The fender covers one rubber track of a slope mower. It also lies under the hood's edge and the towing bracket.

- Datum: rear end of a frame rail, on its top and centre line. The rail is 30 mm wide and 1,265 mm long.
- M6 threads in the rail: 95, 315, 595, 865 and 1,175 mm forward.
- Hood studs, M6, 33 mm outboard: 75, 365, 675 and 945 mm forward. The hood is welded, so they scatter.
- Towing bolts, M10: 1,071 mm forward, 65 and 133 mm outboard. A frame arm below takes their load.
- Further arms support the fender at 135 and 555 mm.
- The track's outer edge is 200 mm outboard, its top 87 mm down. It runs from 119 mm behind the datum to 1,290 mm forward, and its lugs round the ends at up to 1.1 m/s.
- A control cover stands 20 mm outboard at the front and lifts straight up.
- It must stop mud and stones and leave no sharp edge outside. Quantity: 300 a year.

At 300 a year a pressing tool does not pay, so this is DC01 sheet, laser-cut and folded. It is 2 mm thick and powder coated.

The sheet lies flat on rail and arms and reaches 197 mm outboard, which covers all but 3 mm of the track's width. At the rear the track stands out 73 mm beyond the fender. Mud thrown up there rises at most 1.1² / (2 × 9.81) = 0.06 m, less than the 87 mm from the track's top to the sheet, so none flies over the fender. What drops behind the mower is not caught. The sheet's outer edge turns down 26 mm. This stiffens the span between arms, hides the cut edge and still stays over 60 mm above the track.

Both ends fold down in two steps of 45 degrees. The side lip runs on past them and closes the corners, so no open notch collects grass. At the front the inner edge steps outward to 23 mm, leaving 3 mm for the control cover to lift past.

The lower edges of the folds and the slanting edge behind the rail lie open to hands. Left square from the laser, they would be too sharp for the brief. All cut edges are therefore brushed round to at least 0.5 mm on both faces, while the blank is still flat, and then it is folded and coated. Powder also covers a round edge better than a square one, where it draws thin.

Rail screws have 6.6 mm holes. The hood's M6 studs have 8 mm holes, which absorb the scatter of its welds. Two 11 mm holes let the towing bolts through to the arm, so the thin sheet is only clamped.

The model, in FreeCAD:

```python
"""Far fender, on the left when looking forward. X runs forward, Y outboard and Z up; the brief's datum lies at (-615, 415, 474)."""

import math
import FreeCAD as App
import Part
from FreeCAD import Vector

SKIN_T = 1.5
PANEL_T = 2
CLEAR = {3: 3.4, 4: 4.5, 5: 5.5, 6: 6.6, 8: 9, 10: 11, 12: 13, 16: 17.5}  # ISO 273 clearance holes
HALF = 435  # half the width of hood and control cover
FRONT_X = 655
FENDER_Z = 476
HOOD_STUD_X = (-540, -250, 60, 330)
HOOD_STUD_Y = 448
HOOD_STUD_HOLE = 8
FENDER_X, FENDER_IN, FENDER_OUT, FENDER_LIP, FENDER_BEVEL = (-648, 659), 400, 612, 18, 13
FENDER_SCREW_X = (-520, -300, -20, 250, 560)  # under hood and cover
TOW_BOLT_Y = (480, 548)
RAIL_Y, RAIL_X = 415, (-615, 650)
RAIL_TOP = FENDER_Z - PANEL_T
ARM_X = (-480, -60, 456)
NOSE_X = FRONT_X - SKIN_T - PANEL_T  # front face of the frame, just inside the control cover


def outline(points):
    """A flat face through (x, y) or (x, y, corner radius)."""
    corners = [Vector(p[0], p[1], 0) for p in points]
    ends, arcs = [], []
    for i, p in enumerate(points):
        c = corners[i]
        radius = p[2] if len(p) > 2 else 0
        if not radius:
            ends.append((c, c))
            arcs.append([])
            continue
        u = (corners[i - 1] - c).normalize()
        v = (corners[(i + 1) % len(corners)] - c).normalize()
        half = u.getAngle(v) / 2
        reach = radius / math.tan(half)
        start, end = c + u * reach, c + v * reach
        middle = c + (u + v).normalize() * (radius / math.sin(half) - radius)
        ends.append((start, end))
        arcs.append([Part.Arc(start, middle, end).toShape()])
    edges = []
    for i, arc in enumerate(arcs):
        edges += [Part.LineSegment(ends[i - 1][1], ends[i][0]).toShape(), *arc]
    return Part.Face(Part.Wire(edges))


def plate(plane, points):
    """A flat piece of sheet metal that stands on the plane."""
    return outline(points).extrude(Vector(0, 0, PANEL_T)).transformed(plane.toMatrix())


def bend(sheet, a, b, angle, t):
    """Makes a bend (inside radius t) at the edge a to b of the sheet that lies on this plane, to the right of the edge.
    A positive angle folds up. Gives the bend and the flange's plane: x runs from a to b, y away from the bend."""
    a, b = sheet.multVec(Vector(a[0], a[1], 0)), sheet.multVec(Vector(b[0], b[1], 0))
    n = sheet.Rotation.multVec(Vector(0, 0, 1))
    centre = 2 * t if angle > 0 else -t
    position, direction = a + n * centre, ((b - a) * angle).normalize()
    section = Part.Face(Part.makePolygon([a, b, b + n * t, a + n * t, a]))
    solid = section.revolve(position, direction, abs(angle))
    normal = App.Rotation(direction, abs(angle)).multVec(n)
    x_dir = (b - a).normalize()
    rotation = App.Rotation(x_dir, normal.cross(x_dir), normal, "ZXY")
    return solid, App.Placement(position - normal * centre, rotation)


def holes(points, d, depth=4):
    """Tools for round holes through the top sheet."""
    return [Part.makeCylinder(d / 2, 2 * depth, Vector(x, y, RAIL_TOP - depth)) for x, y in points]


def fender(s, extra=()):
    """The side lip runs on past both ends and closes the corners.
    All cut edges are rounded to at least 0.5 before folding, which is left off here."""
    sheet = App.Placement(Vector(0, 0, RAIL_TOP), App.Rotation())
    out, inner = FENDER_OUT - 2 * PANEL_T, HALF + 3
    (x0, x1), rear_in, over = FENDER_X, inner + 32, PANEL_T - 0.2
    plan = [(x0, out), (x1, out), (x1, inner), (NOSE_X - 7, inner), (NOSE_X - 7, FENDER_IN), (RAIL_X[0], FENDER_IN), (RAIL_X[0], inner), (x0, rear_in)]
    corner = [(0, 0, 0), (0, 1, 0), (7, 1, 0), (14, 8, 0), (14, FENDER_LIP + 4, 2)]

    top = plate(sheet, [(x, s * y) for x, y in plan])
    fold, lip = bend(sheet, *[(x0 + 1, s * out), (x1 - 1, s * out)][::s], -90, PANEL_T)
    parts = [fold, plate(lip, [*((x1 - x0 - 2 + u, v, r) for u, v, r in corner), *((-u, v, r) for u, v, r in reversed(corner))])]
    for x, y in ((x1, inner), (x0, rear_in)):
        a, b = sorted([(x, s * y), (x, s * out)], reverse=x > 0)
        wide = out - y
        u0, u1 = (-over, wide) if s * x > 0 else (0, wide + over)
        fold, bevel = bend(sheet, a, b, -45, PANEL_T)
        parts += [fold, plate(bevel, [(0, 0), (wide, 0), *[(u1, 2)] * (u1 > wide), (u1, FENDER_BEVEL), (u0, FENDER_BEVEL), *[(u0, 2)] * (u0 < 0)])]
        fold, drop = bend(bevel, (u0, FENDER_BEVEL), (u1, FENDER_BEVEL), -45, PANEL_T)
        parts += [fold, plate(drop, [(0, 0, 0), (u1 - u0, 0, 0), (u1 - u0, FENDER_LIP - 4, 2), (0, FENDER_LIP - 4, 2)])]

    tools = holes([(x, s * RAIL_Y) for x in FENDER_SCREW_X], CLEAR[6])
    tools += holes([(x, s * HOOD_STUD_Y) for x in HOOD_STUD_X], HOOD_STUD_HOLE)
    tools += holes(extra, CLEAR[10])
    return top.multiFuse(parts).cut(Part.makeCompound(tools)).removeSplitter()


def make_far_fender():
    return fender(1, [(ARM_X[2], y) for y in TOW_BOLT_Y])


result = make_far_fender()
Part.show(result)
```
